- Turns a handwheel's rotation into the lift of a valve disc. Heights are from the stem's lower end, valve shut.
- Disc: pocket with a flat floor at 0, about 28 mm clear. A nut with a 20.5 mm bore closes it from 9.5 mm up. The disc must be able to swivel.
- Bonnet bore 20.2 mm from 50 to 66 mm; packing for a 20 mm shank from 66 to 86 mm; gland bore 20.4 mm up to 116 mm.
- Yoke: right-hand Tr20 x 4 thread from 162.5 to 193.5 mm.
- Handwheel: 12 mm square hole, hub from 207 to 227.5 mm, then a 2.5 mm washer, a 10.8 mm high M12 nut and a 2 mm split pin.
- Nut and gland slide on from the top.
- Travel 20.5 mm. Loads: 24 N·m at the wheel, 8.7 kN of thrust.
- Lower end in seawater; 1,500 a year.

Everything but the disc slides on from above, so nothing above the foot may be larger than the 20 mm shank. I turn the stem from dezincification-resistant brass CW602N bar, mill the square and cross-drill the tip. The commoner brass CW617N doesn't suit the wet end: seawater leaches out its zinc and would leave the collar and shank weak and porous.

At the foot a collar 26 mm across and 9 mm high leaves 0.5 mm of play under the nut. Its end is slightly domed with a 14 mm flat, which keeps friction near the axis while the disc stands still.

The plain shank runs to 116 mm, so the thread never enters the gland. A 15.4 mm relief follows, where the thrust gives 47 MPa. The thread continues to the wheel's shoulder at 207 mm and fills the yoke at both ends of the travel.

The square is 11.9 mm, with about 68 MPa of shear at 24 N·m. It is 19.5 mm long, 1 mm less than the hub, so the nut clamps the wheel. The pin hole at 243.5 mm lies just above the nut.

The model, in CadQuery:

```python
"""Stem, of dezincification-resistant brass CW602N, as its foot stands in seawater."""

import math
import cadquery as cq

EDGE = 0.5
M12 = 12
RELIEF = 3
RELIEF_UNDER = 2.4
STEM_D = 20
LEAD = 4
ROOT_D = 15.5
GROOVE_TIP = 1.4
FLANK = 15
COLLAR_D, COLLAR_H, DOME_H, DOME_FLAT, SHANK_TOP, THREAD_FROM = 26, 9, 1, 14, 118, 124
STEM_NECK_D, SQUARE_Z = 15.4, 207  # the drive thread runs up to the wheel's shoulder, so that the hub bears on its whole section
SQUARE, SQUARE_PLAY, SQUARE_L = 12, 0.1, 19.5
TIP_D, TIP_Z, STEM_L, PIN_Z, PIN_HOLE = 9, 242, 247.5, 243.5, 2
STEM_THREAD_Z = THREAD_FROM - LEAD  # where the groove starts
TIP_FROM = SQUARE_Z + SQUARE_L
STEM_FOOT = [(DOME_FLAT, 0), (COLLAR_D, DOME_H), (COLLAR_D, COLLAR_H), (STEM_D, COLLAR_H), (STEM_D, SHANK_TOP - 2)]
STEM_RELIEF = [(STEM_NECK_D, SHANK_TOP), (STEM_NECK_D, THREAD_FROM), (STEM_D, THREAD_FROM + 2)]
STEM_TOP = [(STEM_D, SQUARE_Z - EDGE), (STEM_D - 2 * EDGE, SQUARE_Z), (STEM_NECK_D, SQUARE_Z), (STEM_NECK_D, TIP_FROM)]
TIP_RELIEF = [(M12 - RELIEF_UNDER, TIP_FROM), (M12 - RELIEF_UNDER, TIP_FROM + RELIEF), (M12, TIP_FROM + RELIEF + 1)]
STEM_TIP = [(M12, TIP_Z - 1), (TIP_D, TIP_Z), (TIP_D, STEM_L - 0.3), (TIP_D - 0.6, STEM_L)]


def tan(degrees):
    return math.tan(math.radians(degrees))


def turned(*corners):
    """A solid about z, from the corners (diameter, z) of its section."""
    return (
        cq.Workplane("XZ")
        .polyline([(d / 2, z) for d, z in corners])
        .close()
        .revolve(360, (0, 0, 0), (0, 1, 0))
    )


def thread_groove(root_d, open_d, z, turns):
    """The turns of a trapezoidal groove that starts on +x at z."""
    wide = GROOVE_TIP / 2 + abs(open_d - root_d) / 2 * tan(FLANK)
    helix = cq.Wire.makeHelix(LEAD, LEAD, STEM_D / 2)
    turn = (
        cq.Workplane("XZ")
        .polyline([(root_d / 2, -GROOVE_TIP / 2), (open_d / 2, -wide), (open_d / 2, wide), (root_d / 2, GROOVE_TIP / 2)])
        .close()
        .sweep(helix, isFrenet=True)
    )
    return [turn.translate((0, 0, z + k * LEAD)) for k in range(turns)]


stem = turned((0, 0), *STEM_FOOT, *STEM_RELIEF, *STEM_TOP, *TIP_RELIEF, *STEM_TIP, (0, STEM_L))
for turn in thread_groove(ROOT_D, STEM_D + 0.4, STEM_THREAD_Z, (SQUARE_Z - THREAD_FROM) // LEAD + 3):
    stem = stem.cut(turn)

around_square = (
    cq.Workplane("XY", origin=(0, 0, SQUARE_Z))
    .circle(STEM_D / 2)
    .rect(SQUARE - SQUARE_PLAY, SQUARE - SQUARE_PLAY)
    .extrude(SQUARE_L)
)
pin_hole = cq.Workplane("YZ", origin=(0, 0, PIN_Z)).circle(PIN_HOLE / 2).extrude(STEM_D / 2, both=True)

result = stem.cut(around_square).cut(pin_hole)
```
